The job: pass a servo's torque to its output wheel. Height 0 is the top of the gear below, on which this one rests with a 0.05 mm film of grease between; both turn on one 1.5 mm steel pin.

- Output wheel: glass-filled nylon, 30 teeth, module 0.55, 25 degrees, shift −0.15, axis 11.0 mm away, at −0.95 to 5.35 mm. Ratio 3:1. Above it the output shaft has a radius of 3.4 mm.
- Driver: glass-filled nylon pinion, 10 teeth, module 0.4, 25 degrees, shift +0.2, axis 9.0 mm away on the other side, at 5.35 to 8.8 mm. Ratio 3.5:1.
- A cover boss, 4.4 mm across, comes down round the pin to 7.2 mm and limits the end play. The ceiling is at 9.2 mm.
- Worst load: 0.26 N m, 90 N at the output's teeth, at stall on 6 V.
- Greased; slow.
- 100,000 yearly.

The wheel must pass over the output wheel, so it sits on top and the pinion below. The pinion is 5.75 mm high: 5.3 mm in mesh, and 0.45 mm to lift the wheel clear.

With 90 N on a tooth I estimate about 95 to 100 MPa at the roots, to be tested. Glass-filled PBT bears about 130 MPa, and both partners are nylon, so like does not run on like.

The 35-tooth wheel is 3 mm thick at its rim but has a 1.2 mm web. That keeps the wall even for injection moulding, and the hollow above the web takes in the cover's boss, which saves height. The 1.52 mm bore is 6.95 mm long.

Three studs on the web carry the gates. The gate marks end 0.3 mm below the rim. The studs stand over the pinion's teeth, so the melt reaches these before its three flows meet, and weld lines run into the teeth of both pinion and wheel. Glass-filled PBT can lose about half its strength across such a line. The lines are radial and the tension at a root runs mostly along them, but the test must load the teeth on these lines too.

The part in CadQuery (millimetres):

```python
"""Third gear. A wide pinion under a cored wheel, with studs on its web for the gates.
Height 0 here is the gear's underside, a grease film of 0.05 above the brief's height 0."""

import math
import cadquery as cq

LEAD_IN, BLEND = 0.3, 0.3  # chamfer where pieces go together; radius in moulded corners
STAGES = [(0.3, 9, 53, 20, 0.4, 0.07),
          (0.3, 11, 49, 20, 0.4, 0.07), (0.4, 10, 35, 25, 0.2, 0.055), (0.55, 10, 30, 25, 0.15, 0.05)]
TIP_ROOM = 0.09  # between a tip and the round root that it passes
GEAR_BORE = 1.52
PASSING = 0.45  # between gears that pass over each other; 0.15 is left when all end play is taken up
THIRD_FACE = 3
THIRD_WEB = 1.2
THIRD_RIM_R = 5.3
LAST_FACE = 5.3  # width of the last mesh
THIRD_PINION = LAST_FACE + PASSING
THIRD_HUB_H = THIRD_PINION + THIRD_WEB
GATES, GATE_RADII, GATE_SEAT, GATE_SINK = 3, (3.2, 5.3, 3.3), 1.3, 0.3  # a ring of sunk gates keeps each wheel round


def spread(height, angle):
    """How far a drafted wall moves over a height."""
    return height * math.tan(math.radians(angle))


def half_section(*points):
    """A closed outline of (radius, height) points, to be revolved about z."""
    return cq.Workplane("XZ").polyline(points).close()


def polar(radius, degrees):
    return radius * math.cos(math.radians(degrees)), radius * math.sin(math.radians(degrees))


def tip_radius(module, teeth, shift):
    return module * (teeth / 2 + 1 + shift)


def gear_outline(z, module, teeth, pressure_angle, shift, thinning, phase):
    """Involute teeth with fully round roots, at a height; one of them points along phase."""
    pressure, pitch = math.radians(pressure_angle), 360 / teeth
    base, tip = module * teeth / 2 * math.cos(pressure), tip_radius(module, teeth, shift)
    root = tip - 2 * module - TIP_ROOM
    thickness = math.pi / 2 + 2 * shift * math.tan(pressure) - thinning / module

    def half_angle(radius):
        roll = math.acos(base / radius)
        return math.degrees(thickness / teeth + math.tan(pressure) - pressure - math.tan(roll) + roll)

    def round_bottom(radius):
        """How deep the round reaches that touches both flanks of a gap at this radius."""
        gap = math.radians(pitch / 2 - half_angle(radius))
        slope = math.acos(base / radius) + gap
        return radius * (math.cos(gap) - math.sin(gap) * (1 - math.sin(slope)) / math.cos(slope))

    start = max(root, base)
    for _ in range(10):
        start = max(start + root - round_bottom(start), base)

    flank, foot = [start + part * (tip - start) for part in (0, 0.1, 0.3, 0.6, 1)], half_angle(start)
    outline = cq.Workplane("XY", origin=(0, 0, z)).moveTo(*polar(start, phase - foot))
    for k in range(teeth):
        mid = phase + k * pitch
        rising, falling = ([polar(r, mid + side * half_angle(r)) for r in flank[::-side]] for side in (-1, 1))
        outline = (
            outline
            .threePointArc(rising[1], rising[2])
            .threePointArc(rising[3], rising[4])
            .threePointArc(polar(tip, mid), falling[0])
            .threePointArc(falling[1], falling[2])
            .threePointArc(falling[3], falling[4])
            .threePointArc(polar(root, mid + pitch / 2), polar(start, mid + pitch - foot))
        )
    return outline.close()


def pinion_outline(z, stage, toward):
    """A stage's pinion, shifted out, with a gap toward its wheel."""
    module, teeth, _, pressure_angle, shift, _ = STAGES[stage]
    return gear_outline(z, module, teeth, pressure_angle, shift, 0, toward + 180 / teeth)


def wheel_outline(z, stage, toward):
    """A stage's wheel, shifted in and thinned by the backlash, with a tooth toward its pinion."""
    module, _, teeth, pressure_angle, shift, backlash = STAGES[stage]
    return gear_outline(z, module, teeth, pressure_angle, -shift, backlash, toward)


def gear_bore(bottom, top):
    """The running bore of a gear that is dropped on its pin, with a lead-in."""
    r = GEAR_BORE / 2
    return half_section((0, bottom), (r + LEAD_IN, bottom), (r, bottom + LEAD_IN), (r, top), (0, top))


top, stud = THIRD_PINION + THIRD_FACE, THIRD_FACE - THIRD_WEB - GATE_SINK

pinion = pinion_outline(0, 3, 90).extrude(THIRD_PINION)
wheel = wheel_outline(THIRD_PINION, 2, 270).extrude(THIRD_FACE)
recess = (
    half_section((0, top), (0, THIRD_HUB_H), (THIRD_RIM_R - 0.2, THIRD_HUB_H), (THIRD_RIM_R, top))
    .revolve(360, (0, 0), (0, 1))
    .edges("<Z").fillet(2 * BLEND)
)
studs = (
    cq.Workplane("XY", origin=(0, 0, THIRD_HUB_H))
    .polarArray(GATE_RADII[2], 0, 360, GATES)
    .circle(GATE_SEAT / 2 + spread(stud, 3))
    .extrude(stud, taper=3)
)
bore = gear_bore(0, THIRD_HUB_H).revolve(360, (0, 0), (0, 1))

result = pinion.union(wheel).cut(recess).union(studs).cut(bore)
```
